Between the front post and the middle post on each side of a vending kiosk's welded frame runs a rail, one at floor level and one under the deck. All four are the same piece, so 800 a year. The upper pair also carries the edge of the deck.

Datum is the front post's rear face. The middle post's front face is at 438 mm. Both posts are 40 mm square, and their outer faces lie in one plane, against which a 1.5 mm side skin sits flat. One M4 screw holds the skin to the rail, 136 mm from the datum at the rail's mid-height. It is driven from outside, the only side that can be reached, and comes out for service.

People lean on the cabinet: allow 500 N sideways at mid-span. The place is dry, with occasional mopping below.

A closed section welds squarely to the posts and resists a push from any side. I take 40 × 40 × 2 square tube in S235, sawn to 438 mm, so that its faces run flush with the posts and the skin lies flat.

Strength isn't what settles it. 500 N at mid-span gives 500 × 438 / 4 = 55 000 N mm, and the section's 3470 mm³ brings that to 16 MPa.

The screw is the real question, because nobody can hold a nut inside the tube and 2 mm is too thin to tap for a screw that comes out again. So the outer wall has a 6 mm hole for a blind rivet nut, 136 mm from the front end. The hole is countersunk to 7 mm, which sinks the nut's head flush. The welds across the outer faces are ground flush with the posts. Nothing then lifts the skin. The hole is drilled in a jig.

CAD program (CadQuery, mm):

```python
"""Front side rail. Drawn on end: z = 0 is its front end, at the front post's rear face, and +x faces out of the cabinet."""

import cadquery as cq

WALL_Y = -40
WALL = 2
TUBE, TUBE_WALL, TUBE_CORNER = 40, 2, 4  # the frame's square tube to EN 10219
FRONT_POST_Y = -496
MIDDLE_POST_Y = WALL_Y + WALL + TUBE / 2
RAIL_SCREW_Y = -340
RIVET_NUT = (6, 7, 10)  # M4: hole, head, length


def centred(width, height, r):
    return cq.Sketch().rect(width, height).vertices().fillet(r)


length = MIDDLE_POST_Y - FRONT_POST_Y - TUBE
nuts = [RAIL_SCREW_Y - FRONT_POST_Y - TUBE / 2]

bore = (
    cq.Workplane("XY")
    .placeSketch(centred(TUBE - 2 * TUBE_WALL, TUBE - 2 * TUBE_WALL, TUBE_CORNER - TUBE_WALL))
    .extrude(length)
)
tube = (
    cq.Workplane("XY")
    .placeSketch(centred(TUBE, TUBE, TUBE_CORNER))
    .extrude(length)
    .cut(bore)
)
tube = (
    tube.copyWorkplane(cq.Workplane("YZ", origin=(TUBE / 2, 0, 0)))
    .pushPoints([(0, z) for z in nuts])
    .cskHole(RIVET_NUT[0], RIVET_NUT[1], 90, depth=TUBE / 2)
)

result = tube
```
